- Sits between a hand-turned nut and the spring of a guitar capo, so that the nut turns without dragging the spring round.
- Datum: the nut's upper face, flat to 9.5 mm diameter, anodised.
- Spring: 10.7 mm outside, 7.3 inside, pressing with up to 185 N. Its end coil must stay centred.
- Through the middle: a fixed steel ring, 4.7 mm outside and 3 mm long. The nut rises 3 mm until it meets the ring, and carries this part up round it.
- Above: the stem of another collar comes down to 5.2 mm from the datum.
- The nut is turned under load a few times per session, without grease.
- 150,000 a year.

Acetal runs dry on anodised aluminium with little friction, so the part is its own thrust washer. Under 185 N the flat contact sees under 4 MPa.

It is a flanged bush. The flange is 1 mm thick and 11.5 mm across, a little wider than the spring. The spigot is 6.8 mm across, 0.25 mm a side inside the coils, and rises 3 mm to hold the end coil central. Total height is 4 mm, which leaves 1.2 mm below the stem at its lowest.

The bore is 4.9 mm at its tightest and passes the ring with 0.1 mm a side, so the spigot's wall is still about 0.9 mm, close to the flange's thickness. That evenness suits injection moulding. Spigot and bore have 0.7 degrees of draft, and one tapered pin forms the whole bore. A chamfer on the spigot leads the spring on.

The part in CadQuery (millimetres):

```python
"""Lower collar."""

from math import cos, radians, sin, tan
import cadquery as cq

MOULD_DRAFT = 0.7
COLLAR_D = 11.5
FLANGE_H = 1
GUIDE_D = 6.8
SPIGOT_H = 3
LEAD_IN = 0.5
GUIDE_R = 0.25
SPIGOT_BORE = 4.9  # passes over the stop ring

top = FLANGE_H + SPIGOT_H
draft = radians(MOULD_DRAFT)
spigot_top_r = GUIDE_D / 2 - SPIGOT_H * tan(draft)
bore_floor_r = SPIGOT_BORE / 2 + top * tan(draft)

# half section, with the lead-in at the spigot's tip
collar = (
    cq.Workplane("XZ")
    .polyline(
        [
            (bore_floor_r, 0),
            (COLLAR_D / 2, 0),
            (COLLAR_D / 2, FLANGE_H),
            (GUIDE_D / 2, FLANGE_H),
            (spigot_top_r + LEAD_IN * sin(draft), top - LEAD_IN * cos(draft)),
            (spigot_top_r - LEAD_IN, top),
            (SPIGOT_BORE / 2, top),
        ]
    )
    .close()
    .revolve(360, (0, 0, 0), (0, 1, 0))
)

# root of the spigot
result = (
    collar.edges("%CIRCLE")
    .filter(lambda e: abs(e.radius() - GUIDE_D / 2) < 1e-3)
    .fillet(GUIDE_R)
)
```
